This wall hangs under the turntable of a container spreader and holds, with its twin in front, a beam that may tilt 5°. Datum: the middle of the spreader and the underside of the top plate, which is 1,700 long.

Two shafts of 80 carry the beam, 890 either side and 955 down. The left one turns in a steel boss of 110. The right one rests, but must be free to rise by 155 as the beam tilts about the left one. With the load shifted to one side, a shaft presses on this wall with 240 kN.

Four guide pads, 110 by 170, go on the inner face: 620 either side and 310 down, and 720 either side and 615 down. Each has two M10 bolts, 120 apart vertically. The rear face carries a valve bank (four M12, 120 by 240), a control box (two M6, 90 apart) and an inclinometer (two M6, 120 apart). A hose bundle passes close under the top through a grommet for a hole of 125. 400 a year.

The load comes in at the top and leaves at two shafts that stand wider apart, so the wall is a trapezium: 1,600 long above, 2,120 below and 1,029 high. It is cut from S355, 20 thick, and welded under the top plate.

Under each shaft a lobe reaches down to 1,070. Below the boss's hole it leaves 60 of steel; 240 kN on two shear planes of 60 × 20 makes 100 MPa, without counting the boss.

The right shaft rests in the rounded foot of an upright slot, 82 wide. It moves on an arc, and at 5° it has come 7 nearer to the middle. The slot therefore widens by 10 on that side towards its top, or the shaft would jam.

Valve bank, control box and inclinometer sit side by side, 425 down, in the space between the guide pads, on threads in the plate. The hose hole lies 79 down in the middle. All of it is cut in one setting, so that shafts and pads keep their places to each other.

The model, in CadQuery:

```python
"""Carrier rear wall.

z = 0 lies 575 above the underside of the top plate; x points to the left and y to the rear, from the middle of the wall's thickness.
"""

import math
import cadquery as cq

CLEAR = {3: 3.2, 4: 4.5, 6: 6.6, 8: 9, 10: 11, 12: 13.5, 16: 17.5, 20: 22, 24: 25}


def symmetric(half):
    """The corners of one half, followed by their mirror images."""
    return [*half, *[(-u, v) for u, v in half[::-1] if u]]


def grid(us, vs):
    return [(u, v) for u in us for v in vs]


def plus_minus(value):
    return value, -value


def around(centre, spots):
    return [(centre[0] + u, centre[1] + v) for u, v in spots]


WELD_GAP = 0.2
SENSOR_BOLTS = grid(plus_minus(60), [0])
NODE_SCREWS = grid(plus_minus(45), [0])
FOOT_BOLTS = grid(plus_minus(60), plus_minus(120))
SLIDE_PAD_BOLTS = plus_minus(60)
CARRIER_INCLINOMETER = (400, -1000)
CARRIER_TOP, CARRIER_TOP_T, CARRIER_BOTTOM, CARRIER_T = -545, 30, -1604, 20
CARRIER_HALF = (800, 1060)
CARRIER_ROOF = CARRIER_TOP - CARRIER_TOP_T
WALL_PADS = [(side * x, z) for side in (1, -1) for x, z in ((620, -885), (720, -1190))]
TILT_X = 890
TILT_Z = -1530
TILT = 5
TILT_D = 80
TILT_BOSS_D = 110
TILT_SEAT_R = TILT_D / 2 + 1
TILT_LOBE = 115
SPREADER_VALVE, SPREADER_NODE, CARRIER_HOSES = (0, -1000), (-330, -1000), (0, -654)
CARRIER_HOLE_D = 125

FRONT = cq.Workplane("XZ", origin=(0, -CARRIER_T / 2, 0))

lobe = [
    (TILT_X - 130, CARRIER_BOTTOM),
    (TILT_X - 80, TILT_Z - TILT_LOBE),
    (TILT_X + 80, TILT_Z - TILT_LOBE),
    (TILT_X + 130, CARRIER_BOTTOM),
]
wall = (
    FRONT
    .polyline(symmetric([*lobe, (CARRIER_HALF[1], CARRIER_BOTTOM), (CARRIER_HALF[0], CARRIER_ROOF)]))
    .close()
    .extrude(-CARRIER_T)
    .edges("|Y and <Z")
    .fillet(30)
)

r, low = TILT_SEAT_R, TILT_Z - TILT_D / 2
high = TILT_Z + 2 * TILT_X * math.sin(math.radians(TILT)) + TILT_D / 2
slot = (
    FRONT
    .moveTo(-TILT_X - r, low + r)
    .threePointArc((-TILT_X, low), (r - TILT_X, low + r))
    .lineTo(r - TILT_X, TILT_Z + 30)
    .lineTo(r + 10 - TILT_X, high)
    .lineTo(-TILT_X - r, high)
    .close()
    .extrude(-CARRIER_T)
    .edges("|Y and >Z")
    .fillet(r)
)

result = (
    wall.cut(slot)
    .copyWorkplane(FRONT)
    .pushPoints([CARRIER_HOSES]).hole(CARRIER_HOLE_D)
    .pushPoints(around(CARRIER_INCLINOMETER, SENSOR_BOLTS)).hole(6)
    .pushPoints(around(SPREADER_VALVE, FOOT_BOLTS)).hole(12)
    .pushPoints(around(SPREADER_NODE, NODE_SCREWS)).hole(6)
    .pushPoints([(TILT_X, TILT_Z)]).hole(TILT_BOSS_D + WELD_GAP)
    .pushPoints([(x, z + dz) for x, z in WALL_PADS for dz in SLIDE_PAD_BOLTS]).hole(CLEAR[10])
)
```
